Each of the robot's two track arms has an adjustable end wheel, and this cross-piece moves it. It stands between two side plates whose inner faces are 46 mm apart. At both ends an M6 screw clamps it through a sliding bar and a slot in the plate, and reaches 10 mm past the plate's inner face. The slots allow 4 mm of travel each way.

A jack screw pushes on its middle, square to its axis, with up to 1260 N when both runs of the belt pull hardest. The end wheel's 88 mm discs turn on a parallel axis that always stays 51 mm away. The place is open to water and grit. We build 20 a year.

The discs set the thickness: 51 - 44 leaves a radius of 7 mm. A 12 mm round bar clears them by 1 mm, and needs no particular angle when it is fitted.

The length is 46 mm, the distance between the plates, so the end screws clamp bars and plates firmly against its faces. Both ends have M6 threads 12 mm deep, 2 mm more than the screws reach. The middle stays solid where the jack screw presses.

Taken as a beam on two supports, the post is bent to 1260 x 46 / 4 / 170 mm³ = 85 MPa, about a third of this steel's yield.

Bright bar in stainless 303 needs only facing and tapping. It does not rust where the jack screw's head would rub through a coating.

CAD program (build123d, mm):

```python
"""Slide post."""

from functools import cache
from build123d import *

PITCH = {2: 0.4, 3: 0.5, 4: 0.7, 5: 0.8, 6: 1.0, 8: 1.25, 10: 1.5}
LEAD_IN = 0.5
FLIPPER_TRACK_WIDTH = 35
BELT_PLAY = 0.5
FLIPPER_PULLEY_WIDTH = FLIPPER_TRACK_WIDTH + 2 * BELT_PLAY
DISC_T = 4
BLOCK_L = FLIPPER_PULLEY_WIDTH + 2 * DISC_T + 2
POST_BAR_D = 12
DOWN = (Align.CENTER, Align.CENTER, Align.MAX)
CUT = Mode.SUBTRACT


def top(z):
    return Plane.XY.offset(z)


def under(z=0):
    return Plane((0, 0, z), x_dir=(1, 0, 0), z_dir=(0, 0, -1))


def drilled(face, spots, d, depth):
    """Holes from a face whose normal points out of the metal."""
    with Locations(face), Locations(*spots):
        Cylinder(d / 2, depth, align=DOWN, mode=CUT)


def tapped(face, spots, m, depth):
    """Blind threads, with the tap drill three pitches deeper."""
    drilled(face, spots, m, depth)
    drilled(face, spots, m - PITCH[m], depth + 3 * PITCH[m])


def half_section(*points):
    """Half section of a turned piece from (diameter, z) corners; a third number chamfers the corner."""
    plain, outline = [Vector(p[0] / 2, 0, p[1]) for p in points], []
    for k, p in enumerate(points):
        near = (plain[k - 1], plain[(k + 1) % len(plain)])
        outline += [plain[k] + (q - plain[k]).normalized() * p[2] for q in near] if len(p) > 2 else [plain[k]]
    return Face(Wire.make_polygon(outline))


@cache
def make_pillar(d, length, m, depth):
    """A rod, tapped at both ends."""
    with BuildPart() as pillar:
        revolve(half_section((0, 0), (d, 0, LEAD_IN), (d, length, LEAD_IN), (0, length)), Axis.Z)
        if length < 2 * (depth + 5 * PITCH[m]):
            drilled(top(length), [(0, 0)], m, length)
        else:
            for end in (under(), top(length)):
                tapped(end, [(0, 0)], m, depth)
    return pillar.part


result = make_pillar(POST_BAR_D, BLOCK_L, 6, 12)
```
